Under a walker's folding seat, this lever turns with a 16 mm shaft and the seat's 360 mm strut. Seen from the pivot axis, a gas spring pulls with 150 N on an M6 shoulder screw, 66 mm out and opposite the strut. A fixed index plunger with an 8 mm pin, 44 mm from the axis, must hold the seat folded and again after the strut has swung 70° forward; folded, the pin stands on the line to the gas spring. A fixed 6 mm stop pin, 24 mm out and 12 mm in front of that line, meets the lever in the folded position. Someone sitting on the seat's front edge twists the shaft, which puts 1.2 kN on the plunger. 50 are needed each year.

One flat plate can be crank, stop and lock at once: 6 mm S355, laser-cut and welded to the shaft.

The arm is 18 mm wide, so its flank meets the stop pin exactly when the seat is folded. A 28 mm hub surrounds the 16.1 mm bore. The far end is tapped M6 for the gas spring's screw.

The plunger needs a second hole 70° round the axis, so a 21 mm wide bow runs from the arm along the 44 mm radius. Between the two positions the pin rides on its face and drops in at the end. The 8.5 mm holes give the 8 mm pin room to enter and keep 6 mm of steel on each side.

With the seat lowered, the pin's 1.2 kN acts about 40 mm from the arm's root: 48,000 / 324 = 150 MPa, against a yield of 355 MPa.

The part in build123d (millimetres):

```python
"""Locking crank."""

from math import acos, cos, degrees, radians, sin
from build123d import *

Z = Vector(0, 0, 1)
UP = (Align.CENTER, Align.CENTER, Align.MIN)
CUT = Mode.SUBTRACT
FRAME_TOP = 418
PIVOT_Z = 362
STRUT_L = 360
STRUT_LEAN = 8
SHAFT_D = 16
STRUT_HUB_D = 28
CRANK_T = 6
CRANK_L = 66
CRANK_W = 18
LOCK_R = 44
LOCK_PIN = 8
GLIDE_D = 38


def polar(r, count, start=0):
    return [(r * cos(a), r * sin(a)) for a in (radians(start + 360 * k / count) for k in range(count))]


def place(origin, z_way=Z, x_way=None):
    return Plane(origin=origin, z_dir=z_way, x_dir=x_way).location


GLIDE_Z = FRAME_TOP + GLIDE_D / 2
SEAT_SWING = degrees(acos((GLIDE_Z - PIVOT_Z) / STRUT_L)) - STRUT_LEAN


def stud(spots, way, d, length, mode=Mode.ADD):
    with Locations(*[place(p, way) for p in spots]):
        Cylinder(d / 2, length, align=UP, mode=mode)


def drill(spots, way, d, depth):
    stud(spots, way, d, depth, CUT)


locking = True

with BuildPart() as crank:
    with BuildSketch():
        Circle(STRUT_HUB_D / 2)
        with Locations((0, -CRANK_L / 2)):
            SlotCenterToCenter(CRANK_L, CRANK_W, rotation=90)
        if locking:
            SlotArc(CenterArc((0, 0), LOCK_R, -90, -SEAT_SWING, mode=Mode.PRIVATE), CRANK_W + 3)
        Circle(SHAFT_D / 2 + 0.05, mode=CUT)
    extrude(amount=CRANK_T)
    drill([(0, -CRANK_L, 0)], Z, 6, CRANK_T)
    if locking:
        drill([(*polar(LOCK_R, 1, angle)[0], 0) for angle in (-90, -90 - SEAT_SWING)], Z, LOCK_PIN + 0.5, CRANK_T)

result = crank.part
```
